Three alumina tubes of 25 mm leave a furnace chamber through the end wall of its steel shell, sloping down outward at 7°, and this wall must close the shell without touching them as they slide about 5 mm with heat. Measured from the middle of the shell's underside, the wall meets a channel 383 mm wide outside and a lid 1.5 mm thick, which stops at the wall's inner face and whose underside is 326.5 mm up, and the tubes cross it at height 157.5 in the middle and at height 116 at 24 mm to either side. It also gives one of the two sling points by which the lined chamber, at most 42 kg, is lowered on vertical slings into a housing whose side wall is 41 mm away and whose roof is 420 mm up; the air outside is at about 55 °C, and 20 are needed a year.

This wall closes the shell, lets three hot tubes through and carries half the chamber when it is lifted. All of that fits in one flat blank of 1.5 mm DC01 steel, laser-cut, welded to the channel and then given heat-resistant paint.

The plate is 383 mm wide, like the channel, and 326.5 mm high, so the lid's underside is level with its top edge. Each tube has a plain round hole of 32 mm. Cut at 7°, a 25 mm tube is only 25.2 mm high in the sheet, so at least 3 mm stays free all round and no slanted hole is needed. The tubes stand 48 mm apart, which leaves 16 mm of steel between holes.

A lug 50 mm wide rises 36 mm above that edge, with a 20 mm eye whose lower edge clears the lid by 4.5 mm. Half the weight is 42 x 9.81 / 2 = 206 N. Beside the eye, 30 x 1.5 = 45 mm² carries it at 4.6 MPa. The lug's root has a 5 mm radius.

The model, in CadQuery:

```python
"""Casing outlet end."""

import math
import cadquery as cq


def row(count, pitch):
    return [(k - (count - 1) / 2) * pitch for k in range(count)]


LENGTH, DEPTH = 1500, 800
SEAT_Z = 740
STEP_X = 850
MID_Y = DEPTH / 2
BAY_X = (STEP_X + LENGTH) / 2
SHEET = 1.5
HEARTH_T = 3
TUBE_D = 25
TILT = 7
TUBE_PITCH = 48
TUBE_Z = 955
TUBE_WAY = cq.Vector(math.cos(math.radians(TILT)), 0, math.sin(math.radians(TILT)))
TUBE_DROP = TUBE_PITCH * math.sin(math.radians(60))
TUBES = [cq.Vector(BAY_X, MID_Y, TUBE_Z)] + [
    cq.Vector(BAY_X, MID_Y + y, TUBE_Z - TUBE_DROP) for y in row(2, TUBE_PITCH)
]
ROOM_L, ROOM_W, ROOM_H = 290, 180, 155
HOT_T = 40
BACKING_T = 45
BACKING_SIDE = 60
BACKING_END = 95
HOT_L, HOT_W, HOT_H = ROOM_L + 2 * HOT_T, ROOM_W + 2 * HOT_T, ROOM_H + 2 * HOT_T
LINING_L, LINING_W, LINING_H = HOT_L + 2 * BACKING_END, HOT_W + 2 * BACKING_SIDE, HOT_H + 2 * BACKING_T
BEARER_H = 20
LINING = cq.Vector(BAY_X, MID_Y, SEAT_Z + HEARTH_T + BEARER_H + SHEET)
CASING_ENDS = [LINING + cq.Vector(x, 0, -SHEET) for x in row(2, LINING_L + SHEET)]
LUG_W = 50
LUG_H = 36
LIFTING_EYE = 20


def both_sides(points):
    """An outline from its right half."""
    return points + [(-u, v) for u, v in reversed(points)]


def tube_crossings(origin):
    """Where the tubes pass a sheet that stands square to x at origin, as y and z from there."""
    spots = [tube + TUBE_WAY * ((origin.x - tube.x) / TUBE_WAY.x) - origin for tube in TUBES]
    return [(spot.y, spot.z) for spot in spots]


origin = CASING_ENDS[0]

half, top = LINING_W / 2 + SHEET, LINING_H + SHEET
lug_foot = cq.selectors.BoxSelector((-SHEET, -LUG_W / 2 - 1, top - 1), (SHEET, LUG_W / 2 + 1, top + 1))

end = (
    cq.Workplane("YZ")
    .polyline(both_sides([(half, 0), (half, top), (LUG_W / 2, top), (LUG_W / 2, top + LUG_H)]))
    .close()
    .extrude(SHEET / 2, both=True)
    .edges("|X")
    .edges(lug_foot)
    .fillet(5)
    .faces(">Z")
    .edges("|X")
    .fillet(15)
)
end = (
    end.copyWorkplane(cq.Workplane("YZ", origin=(SHEET / 2, 0, 0)))
    .pushPoints([(0, top + LUG_H - LIFTING_EYE)])
    .hole(LIFTING_EYE)
    .pushPoints(tube_crossings(origin))
    .hole(TUBE_D + 7)
)

result = end
```
